The inner half of a cover round a walking trainer's left shank, beside the patient's calf.

Datum: the knee axis; x to the rear, y up, z outward from the link's inner face.

- Link: x = ±30, z = 0 to 39. At the index plunger a boss on either side, y = -283 to -265 with sloping flanks, reaches x = ±36.5 from z = 0 to 34. M4 threads in its inner face at x = 0, y = -159 and -224; M3 threads in its front at y = -104 and -248, z = 14, for 20 mm screws.
- Outer half: meets at z = 44; four 2.9 mm screws at x = ±37, y = -130 and -232.
- Cuff holder: on the inner face, x = -62 to 30, y = -118 to -72.
- Index plunger: from the link's rear at y = -274, z = 25, 16 mm thick, fitted first.
- Ankle stem: 40 mm thick, leaves downward at z = 25.
- Knee drum: radius 62.
- At full bend the thigh cover lies along 0.83x + 0.56y = 19.5; keep 25 mm off for fingers.

60 a year.

With windows, pillars and a curved skin, and only 60 a year, this is a part for sintering. I use PA12 with a 2.5 mm wall, painted for wiping.

The skin runs from y = -64, just clear of the knee drum, to -300. It is 88 mm deep at the top, 95 in the middle and 86 below. The rear top corner is bevelled parallel to the thigh's cover, which leaves 29 mm at full bend.

The shell's inner face lies at z = -4. Pads 16 mm wide bridge the gap to the link at the M4 screws, so tightening doesn't bend the wall. In front, 9 mm pillars reach in to the link for the M3 screws, whose heads are sunk.

The plunger is already in place when the shell goes on. Its opening, 19 mm wide, therefore runs out to the seam, and the shell slips over it. Other openings clear link, cuff holder and ankle stem. The four seam screws enter from this side, through sunk holes.

An even skin has no clearance at the link's bosses: their edges at x = ±36.5, z = 0 touch its rounded inner corners at y = -283. Both corners are therefore hollowed 1 mm deeper from y = -286 to -262. That clears the edges by 0.9 mm or more and leaves 1.5 mm of wall there.

CAD program (CadQuery, mm):

```python
"""Left shank inner shell."""

import math
import cadquery as cq

SIDES = (-1, 1)
KNEE_RANGE = (-2, 112)
CLEARANCE = {3: 3.4, 4: 4.5}
SKIN = 2.5  # wall of the printed covers
PLUNGER_THREAD = 20
LINK_W = 60
SLIDE_W = 32
SLIDE_Z = 25
PIN_FROM_END = 20
PIN_SEAT = SLIDE_W / 2 + 0.5 + PLUNGER_THREAD
COVER_Z, COVER_SEAM = (-4, 96), 44
COVER_DEPTH, COVER_R, COVER_EDGE, BOSS_X, BOSS_D = (88, 95, 86), (13, 24), 6, 37, 9
FRONT_SCREW_X, FRONT_SCREW_Z, FRONT_SCREW_L = 44.5, 14, 20
STEM_D = 40
LINK_END = -294
COVER_Y = (-64, -300)
BOSS_Y = (-130, -232)
SCREW_Y = (-104, -248)
CUFF_Y, CUFF_WAY = -95, -1
SHANK_GAP = 9.5  # the shank's share of the room between the covers behind the fully bent knee
HOLDER_X = (-30, 62)
HOLDER_H = 46

PIN_Y = LINK_END + PIN_FROM_END
SHELL_HOLES = [(0, LINK_END + 135), (0, LINK_END + 70)]
BOSS_PLACES = [(s * BOSS_X, y) for s in SIDES for y in BOSS_Y]
FRONT_SCREWS = [(y, FRONT_SCREW_Z) for y in SCREW_Y]


def block(xs, ys, zs):
    return (
        cq.Workplane("XY")
        .box(*(abs(b - a) for a, b in (xs, ys, zs)), centered=False)
        .translate((min(xs), min(ys), min(zs)))
    )


def pegs(plane, origin, places, d, length):
    """Round bars that start on a plane."""
    return cq.Workplane(plane, origin=origin).pushPoints(places).circle(d / 2).extrude(length)


def knee_bevel(wall):
    """What the bevel takes off the rear corner of the cover at the knee."""
    angle = math.radians(-(90 + KNEE_RANGE[1] / 2))
    normal = cq.Vector(math.cos(angle), math.sin(angle), 0)
    plane = cq.Plane(origin=normal * (SHANK_GAP + wall), xDir=(0, 0, 1), normal=normal)
    return cq.Workplane(plane).rect(500, 500).extrude(-150)


def cover_form(wall=0):
    """The skin of a link as one solid, a little fuller at its middle; with a wall, the room inside it."""
    top, bottom = COVER_Y[0] - wall, COVER_Y[1] + wall
    sections = []
    for y, depth in zip((top, (top + bottom) / 2, bottom), COVER_DEPTH):
        section = (
            cq.Sketch()
            .rect(depth - 2 * wall, COVER_Z[1] - COVER_Z[0] - 2 * wall)
            .vertices("<Y")
            .fillet(COVER_R[0] - wall)
            .reset()
            .vertices(">Y")
            .fillet(COVER_R[1] - wall)
            .reset()
        )
        sections.append(section.moved(cq.Location(cq.Vector(0, sum(COVER_Z) / 2, -y))))
    return (
        cq.Workplane("XZ")
        .placeSketch(*sections)
        .loft()
        .edges("<Y or >Y")
        .fillet(COVER_EDGE - wall)
        .cut(knee_bevel(wall))
    )


def boss_room(side):
    """The room for the edge of a plunger's boss, 1 mm deeper in the skin's inner corner."""
    return cover_form(SKIN - 1).intersect(
        block((side * LINK_W / 2, side * COVER_DEPTH[1]), (PIN_Y - 12, PIN_Y + 12), (2 * COVER_Z[0], 5))
    )


# the room inside, less the screw bosses and the pads around the shell's holes
bosses = (
    cq.Workplane("XY", origin=(0, 0, COVER_Z[0]))
    .pushPoints([(side * (BOSS_X + 8), y) for side in SIDES for y in BOSS_Y])
    .slot2D(16 + BOSS_D, BOSS_D)
    .extrude(COVER_SEAM + 12 - COVER_Z[0])
)
room = cover_form(SKIN).cut(bosses).cut(pegs("XY", (0, 0, 0), SHELL_HOLES, 16, -3))

shell = (
    cover_form()
    .cut(room)
    .cut(block((-100, 100), (COVER_Y[1] - 10, COVER_Y[0] + 10), (COVER_SEAM, COVER_Z[1] + 10)))
)

# for the ankle stem
shell = shell.cut(
    block(
        (-STEM_D / 2 - 1.5, STEM_D / 2 + 1.5),
        (COVER_Y[1] - 1, COVER_Y[1] + 4),
        (SLIDE_Z - STEM_D / 2 - 1.5, SLIDE_Z + STEM_D / 2 + 1.5),
    )
)
# for the link
shell = shell.cut(
    block((-LINK_W / 2 - 1, LINK_W / 2 + 1), (COVER_Y[0] - 4, COVER_Y[0] + 1), (-0.5, COVER_SEAM + 1))
)
# for the cuff holder
window = [x * CUFF_WAY for x in (HOLDER_X[0] - 0.5, HOLDER_X[1])]
shell = shell.cut(
    block(window, (CUFF_Y - HOLDER_H / 2 - 0.5, CUFF_Y + HOLDER_H / 2 + 0.5), (COVER_Z[0] - 1, 0.5))
)

shell = (
    shell
    .cut(pegs("XY", (0, 0, COVER_SEAM), BOSS_PLACES, CLEARANCE[3], -4))
    .cut(pegs("XY", (0, 0, COVER_Z[0]), BOSS_PLACES, 6.4, COVER_SEAM - COVER_Z[0] - 3))
    .cut(pegs("XY", (0, 0, COVER_Z[0]), SHELL_HOLES, CLEARANCE[4], -COVER_Z[0]))
)

# open to the seam: the shell goes on over the index plunger
shell = shell.cut(
    block(
        (PIN_SEAT, PIN_SEAT + COVER_DEPTH[1]),
        (PIN_Y - 9.5, PIN_Y + 9.5),
        (SLIDE_Z - 9.5, 2 * COVER_SEAM),
    )
    .edges("|X")
    .fillet(9)
)
for side in SIDES:
    shell = shell.cut(boss_room(side))

# the screws in the front meet the link on its side
shell = (
    shell
    .union(pegs("YZ", (-LINK_W / 2, 0, 0), FRONT_SCREWS, BOSS_D, -(FRONT_SCREW_X - LINK_W / 2 + 0.5)))
    .cut(pegs("YZ", (-FRONT_SCREW_X, 0, 0), FRONT_SCREWS, CLEARANCE[3], FRONT_SCREW_L))
    .cut(pegs("YZ", (-FRONT_SCREW_X, 0, 0), FRONT_SCREWS, 6.4, -5))
)

result = shell
```
